- Steadies three upright gas lines well above their welds and serves as the handle by which a gas injector, under 8 kg, is lifted out.
- Datum: centre of the injector, seen from above.
- It rests on two upright sheet legs, 1.5 mm thick, from x = -15 to 30, with outer faces at y = ±25.8. Their tops are 183.5 mm above the injector's cover.
- Two water lines, 6.35 mm, run along the outer faces of the legs, below the tops, with centres at y = ±29.
- Lines that pass through: a heated one at (-20, 10), 15.5 mm over its tape; one at (52, -5) and one at (15, -14), both 6.35 mm.
- Hoods on either side leave 77 mm between them.
- Indoor air at the cool top of a furnace head.
- 120 a year.

The three lines and the tops of both legs can be joined at one level, so a flat plate does the whole job. It is laser cut from 1.5 mm 316L, with no bends, and tumbled because hands will hold it.

The middle is a strip 45 x 51.65 mm that covers both legs and is welded to them. Two of the lines stand outside the strip, so rounded ears 24 mm wide reach out to them. The heated line keeps at least 4 mm of metal round its hole.

Each hole is 0.25 mm larger than what passes through. That is close enough to steady a line, yet lets it slide in from above. The heated line goes in bare, and its tape is wound on afterwards, through the hole.

In lifting, 80 N at mid-span over the 48.65 mm between the legs gives 80 x 48.65 / 4 = 973 N·mm. On the 45 mm strip alone that is about 58 MPa, just over a third of 316L's minimum yield of 170 MPa.

The model, in CadQuery:

```python
"""Line stay. A bridge on two legs: the gas lines pass through it, and the injector is lifted by it."""

import cadquery as cq

SHEET = 1.5
LINE_D = 6.35
VAPOUR_PORT = (-20, 10)
OZONE_PORT = (52, -5)
SEPARATOR_PORT = (15, -14)
PORTS = [VAPOUR_PORT, OZONE_PORT, SEPARATOR_PORT]
WATER_RUN_Y = 29
WRAP_D = 15.5
STAY_FROM = -15
STAY_TO = 30
STAY_EAR = 24
STAY_PLAY = 0.25
STAY_Y = WATER_RUN_Y - LINE_D / 2

stay = (
    cq.Workplane("XY")
    .center((STAY_FROM + STAY_TO) / 2, 0)
    .rect(STAY_TO - STAY_FROM, 2 * STAY_Y)
    .extrude(SHEET)
)
for port in (VAPOUR_PORT, OZONE_PORT):
    ear = (
        cq.Workplane("XY")
        .center((port[0] + SEPARATOR_PORT[0]) / 2, port[1])
        .slot2D(abs(SEPARATOR_PORT[0] - port[0]) + STAY_EAR, STAY_EAR)
        .extrude(SHEET)
    )
    stay = stay.union(ear)
for port, d in zip(PORTS, (WRAP_D, LINE_D, LINE_D)):
    stay = stay.cut(
        cq.Workplane("XY").center(*port).circle((d + STAY_PLAY) / 2).extrude(SHEET)
    )

result = stay
```
